At the top of a robot's lift a servo swings an arm with a tray. This part carries the servo on the lift's last bar. One is needed.

Take the servo's output axis as the datum; "behind" is toward the lift.
- The bar has a flat face, with three M3 threads 49 mm behind the axis: one level with it, the others 16 mm above and below. The bar and its slide begin 39 mm behind the axis. Along the bar's rear edge, from 61 mm behind the axis, a leg stands 7 mm above the face.
- Servo: body 40 x 20 mm, its middle 10 mm off the output axis. Four M3 screws on 48 x 10 mm come from the servo's side. The tabs are 54 mm long.
- The arm turns 18 mm above the tabs' seat. With the arm swung back, a side plate of the tray sweeps over the part's rear end, 11.5 mm above that seat.
- Two M4 posts for an outer bearing stand 16 mm below the axis, 16 mm to each side.
- A cable junction is screwed on ahead of the servo.
- Loads: 2.5 N m from the servo, and a 14 N side push on the tray, 151 mm ahead of the axis.
- It rides at the top, so grams matter.

A flat plate would carry the screws, but the side push bends it the soft way. A shallow channel adds two flanges for little weight. I saw 6063-T6 channel, 48 x 10 x 3 mm, to 96 mm and mill the window.

The servo points backward from its axis, which keeps the part short. Its tabs end 37 mm behind the axis, 2 mm before the slide. The window is 40.6 x 20.6 mm, and the four screw holes are tapped M3 in the web, so no nuts sit under the arm. The flanges stop 8 mm below the arm and 1.5 mm below the tray's side plate, so the channel can't be 12 mm high.

Beside the window's rear end the push makes 14 x 0.179 = 2.5 N m. With a flange hole in that section the stress is about 30 MPa, which is low for this alloy.

Rows of 4.3 mm holes at 8 mm pitch run above and below the window. Two of them take the bearing's posts, and one of three more ahead of the servo takes the junction.

The part in CadQuery (millimetres):

```python
"""Carriage."""

import cadquery as cq

M3_CLEAR, M4_CLEAR = 3.4, 4.3
GRID = 8
CHANNEL_W, CHANNEL_WALL = 48, 3
LIFT_X = 163
SERVO_OFFSET = -10
SERVO_WINDOW = (40.6, 20.6)
SERVO_WINDOW_R = 2.1
SERVO_SCREWS = [(SERVO_OFFSET + dx, y) for dx in (-24, 24) for y in (-5, 5)]
SHOULDER = (114, 211)
CARRIAGE_SPAN, CARRIAGE_H = (-36, 60), 10
CARRIAGE_SCREWS = (-2 * GRID, 0, 2 * GRID)  # heights from the servo's output axis, on the slide's centre line


def holes(d, depth, points, plane="XY", both=False):
    return cq.Workplane(plane).pushPoints(points).circle(d / 2).extrude(depth, both=both)


def channel_stock(x0, x1, width, height):
    middle = (x0 + x1) / 2
    return (
        cq.Workplane("XY", origin=(middle, 0, 0))
        .box(x1 - x0, width, height, centered=(True, True, False))
        .cut(
            cq.Workplane("XY", origin=(middle, 0, CHANNEL_WALL))
            .box(x1 - x0, width - 2 * CHANNEL_WALL, height - CHANNEL_WALL, centered=(True, True, False))
        )
    )


def flange_pattern(x0, x1, height):
    return [(x, height - 4) for x in range(x0 + GRID, x1 - 4, GRID)]


def servo_seat(plane, depth, pilot):
    """The window and the four screw holes of a standard servo whose tabs lie on the plane."""
    window = (
        cq.Workplane(plane)
        .center(SERVO_OFFSET, 0)
        .rect(*SERVO_WINDOW)
        .extrude(depth)
        .edges("|Z")
        .fillet(SERVO_WINDOW_R)
    )
    return window.union(holes(pilot, depth, SERVO_SCREWS, plane))


CARRIAGE_FIXING = [(LIFT_X - SHOULDER[0], dz) for dz in CARRIAGE_SCREWS]
CARRIAGE_HOLES = [(x, y) for x in range(-4 * GRID, 5 * GRID, GRID) for y in (-2 * GRID, 2 * GRID)] + [(-3 * GRID, y) for y in (-GRID, 0, GRID)]

SERVO_PLANE = cq.Plane(origin=(0, 0, 0), xDir=(-1, 0, 0), normal=(0, 0, 1))

result = (
    channel_stock(*CARRIAGE_SPAN, CHANNEL_W, CARRIAGE_H)
    .cut(servo_seat(SERVO_PLANE, CHANNEL_WALL, 3))
    .cut(holes(M3_CLEAR, CHANNEL_WALL, CARRIAGE_FIXING))
    .cut(holes(M4_CLEAR, CHANNEL_WALL, CARRIAGE_HOLES))
    .cut(holes(M4_CLEAR, CHANNEL_W, flange_pattern(*CARRIAGE_SPAN, CARRIAGE_H), "XZ", both=True))
)
```
